Our transfer's floor frame has to be levelled, and each of its ten corners and crossings needs something for an M16 levelling foot to screw into. With the foot's stud as datum:

- a sleeper 76.2 wide runs along y, its centre at x −70, its top 70 above the floor;
- a rail lies across on the sleeper, its side face at y −31, and stands 114 high.

The foot must be turned and locked from above, beside the sleeper. It carries at most 10 kN. Room is free to x 40 and y 39, where the lid of a cable duct passes one of the feet. Frame parts are mild steel, welded and then painted. Twenty frames a year make 200.

The stud stands 31.9 beyond the sleeper's edge, so the piece is a bracket that lies on the sleeper and reaches out. A thick flat plate gives both the strength and the thread.

It is laser-cut from 19.05 S235, 126 × 62, from x −100 to 26. That puts 68 of its length on the sleeper, and its long edge touches the rail, so it can be welded to both.

At the sleeper's edge 10 kN × 31.9 mm = 319 N·m. The section there is 62 × 19.05² / 6 = 3,750 mm³, which gives 85 MPa before counting the rail's weld.

The M16 thread runs through the full 19 mm, 1.2 diameters. The top stays flat and open for the lock nut.

The model, in CadQuery:

```python
"""Foot lug. Lies on a sleeper, against the rail; the origin is the foot's stud."""

import cadquery as cq

PAD = 19.05
FOOT_LUG = (126, 62)

result = (
    cq.Workplane("XY")
    .center(26 - FOOT_LUG[0] / 2, 0)
    .rect(*FOOT_LUG)
    .extrude(PAD)
    .edges("|Z")
    .fillet(4)
    .faces(">Z")
    .workplane(origin=(0, 0, 0))
    .hole(16)
)
```
